Each module of our outdoor battery tower is an aluminium tube with a steel plate screwed over each end. Please design the seal between tube and plate, for IP55. It is fitted to the plate before the plate goes on.

Sizes are in mm, across from the centre line and up from the unit below. The tube's end face is 297 wide and 2 to 233 high, with corner radius 5 and walls of 3.5. Ten M5 screws enter solid bosses, 11 wide: at ±139.5 they are 11, 117.5 and 224 high, at ±75 they are 11 and 224 high. Round each screw the plate has a collar 7 across, which stops it 2 off the tube.

Through the seal's plane pass dimples 10 across at ±75, 209 high; at one end a nut 53 across, at 110, 165 high; and tray stops from 82 to 132 on each side, 16.5 to 40 high. Pressure inside can reach 10 kPa. We use ten a tower, 500,000 a year.

A flat ring of adhesive-backed, closed-cell silicone sponge does this, cut on a steel-rule die. The plate's collars fix the gap at 2 mm, so I start from 3 mm sheet: it is squeezed by a third, however hard the screws are tightened.

- **Strip.** It is 8 mm wide and starts 1 mm inside the tube's edge, so nothing shows or catches. Between the bosses only 2.5 mm of it bears on the 3.5 mm wall; the rest gives the adhesive a broad hold on the plate. At 10 kPa the pressure pushes it outward with just 0.010 x 2 = 0.02 N per mm of length.
- **Eyes.** The screws stand on the strip's inner edge, where plain holes would break out. A 14 mm eye closes the sponge round each one, so water that creeps past a screw head stays out of the module.
- **Holes** of 7 mm fit the collars and locate the gasket.
- **Clearance.** The eyes pass the dimples by 3 mm and the tray stops by 1.9 mm; the strip passes the nut by at least 2.9 mm.

CAD program (build123d, mm):

```python
"""Module gasket."""

from build123d import *

PITCH = 233
GAP = 2  # the dark seam between two units
CLEAR = {3: 3.4, 4: 4.5, 5: 5.5, 6: 6.6, 8: 9, 10: 11}  # clearance holes
SHELL_D = 297
SHELL_R = 5
PORT_IN = 9
PORT_Y = 75
SPONGE = 3
PLATE_T, PLATE_IN, GASKET_W, GASKET_EYE = 1.5, 1, 8, 14  # sealing plate and its gasket
GASKET_STOP = CLEAR[5] + PLATE_T  # a collar round each screw sets the gasket's squeeze and earths the shell
ORIGIN = [(0, 0)]


def pair(x, y=0):
    return [(-x, y), (x, y)]


def screw_ports(height):
    """Ports in the corners, the floor and the roof of a shell, and half way up a module's walls."""
    side, low, high = SHELL_D / 2 - PORT_IN, GAP + PORT_IN, height - PORT_IN
    walls = pair(side, low) + pair(side, high) + (pair(side, (low + high) / 2) if height == PITCH else [])
    return walls + pair(PORT_Y, low) + pair(PORT_Y, high)


def disc(d):
    with BuildSketch() as sketch:
        Circle(d / 2)
    return sketch.sketch


def oblong(w, h, r=0, grow=0):
    with BuildSketch() as sketch:
        if r:
            RectangleRounded(w + 2 * grow, h + 2 * grow, r + grow)
        else:
            Rectangle(w + 2 * grow, h + 2 * grow)
    return sketch.sketch


def pad(sketch, z0, z1, at=ORIGIN, draft=0, on=Plane.XY, mode=Mode.ADD):
    """Extrudes the sketch from z0 to z1 over a plane, at each place; with draft it narrows toward z1."""
    solid = extrude(sketch, abs(z1 - z0), dir=(0, 0, 1), taper=draft, mode=Mode.PRIVATE)
    if z1 < z0:
        solid = mirror(solid, Plane.XY, mode=Mode.PRIVATE)
    with Locations(*[on.location * Pos(x, y, z0) for x, y in at]):
        add(solid, mode=mode)


def pocket(sketch, z0, z1, at=ORIGIN, draft=0, on=Plane.XY):
    pad(sketch, z0, z1, at, draft, on, Mode.SUBTRACT)


height = PITCH

middle, rim = [(0, (height + GAP) / 2)], oblong(SHELL_D, height - GAP, SHELL_R, -PLATE_IN)
inset = 2 * (PLATE_IN + GASKET_W)
with BuildPart() as gasket:
    pad(rim, 0, SPONGE, middle)
    pocket(oblong(SHELL_D - inset, height - GAP - inset), 0, SPONGE, middle)
    pad(disc(GASKET_EYE), 0, SPONGE, screw_ports(height))
    pocket(disc(GASKET_STOP), 0, SPONGE, screw_ports(height))

result = gasket.part
```
